- Catches coarse litter that a roller brush throws forward over its rear wall. Staff pull it out downward by hand to empty it, often daily.
- Datum: floor z 0, y rearward from the drive axle.
- Brush: axis at y 105, z 30, bristle radius 32 mm. It must not touch the tray.
- Housing: inner side faces at x ±151, front wall's inner face leaning from y 27.3 at its foot (z 18) to y 29 at the ceiling, which puts it at y 28.4 at z 46; ceiling at z 63. Each side wall has a window at y 41.5 to 58.5, z 38 to 45, for holding the tray.
- Litter up to 15 mm high must pass both under the tray, on its way to the brush, and over its rim.
- Needed: 4,000 a year.

Height is the scarce thing: 15 mm litter has to pass below and above. I put the floor at z 18 and the rim at z 46, which leaves 18 mm under the tray and 17 mm below the ceiling. The rear wall passes the bristles at 1.7 mm, and its rim, at y 71.5, stands 5 mm from them. What falls between is swept up again.

The tray is 301 mm wide and holds about 0.3 litres. Width and brush leave no more.

It is injection-moulded in polypropylene with 2 mm walls, which bend many times without cracking. That lets the tray hold itself: a barb 16 mm long on each end wall snaps into the housing's window. The barbs sit near the open rim, where the walls give most, and ramps on both sides let them in and out. A slide in the mould forms each barb. The bottom edges are rounded by 4 mm outside and 2 mm inside, so litter does not pack into corners.

The part in CadQuery (millimetres):

```python
"""Hopper tray."""

import math
import cadquery as cq

SIDES = (1, -1)


def tan(degrees):
    return math.tan(math.radians(degrees))


WALL = 3
BARB = 0.8
BRUSH_Y = 105
BRUSH_Z = 30
BRISTLE_R = BRUSH_Z + 2  # the bristles bend by 2 on a hard floor
HOOD_X = 154
HOOD_Y = 24
LITTER_GAP = 18  # clear height from the front to the brush; the sweeper's suction draws 15 L/s of air in through it, at 2.8 m/s
TRAY_BACK, TRAY_TOP = BRUSH_Y - BRISTLE_R - 1.5, 46
TRAY_X = HOOD_X - WALL - 0.35
TRAY_BARB = (50, TRAY_TOP - 4.5)
TRAY_FRONT = HOOD_Y + 5
TRAY_WALL = 2
DRAFT = 0.8
CORNER_R = 4
EDGE_R = 4


def section(inset):
    """The tray's rounded outline, set in by inset."""
    return (
        cq.Sketch()
        .rect(2 * (TRAY_X - inset), TRAY_BACK - TRAY_FRONT - 2 * inset)
        .vertices()
        .fillet(CORNER_R - inset)
    )


def block(depth, inset, edge):
    """A drafted block down from the tray's top, with its bottom edge rounded."""
    bottom = section(inset + depth * tan(DRAFT)).moved(cq.Location(cq.Vector(0, 0, -depth)))
    return (
        cq.Workplane("XY", origin=(0, (TRAY_FRONT + TRAY_BACK) / 2, TRAY_TOP))
        .placeSketch(section(inset), bottom)
        .loft(ruled=True)
        .faces("<Z")
        .edges()
        .fillet(edge)
    )


half, crest, (y, z) = TRAY_X, HOOD_X - WALL + BARB, TRAY_BARB
depth = TRAY_TOP - LITTER_GAP

# A moulded tray, open at the top
tray = block(depth, 0, EDGE_R).cut(block(depth - TRAY_WALL, TRAY_WALL, EDGE_R - TRAY_WALL))

for s in SIDES:
    barb = (
        cq.Workplane("XZ", origin=(0, y + 8, 0))
        .polyline([(s * (half - 1), z - 5.2), (s * crest, z - 2.2), (s * crest, z - 1.6), (s * (half - 1), z + 4)])  # ramps in and out
        .close()
        .extrude(16)
    )
    tray = tray.union(barb)

result = tray
```
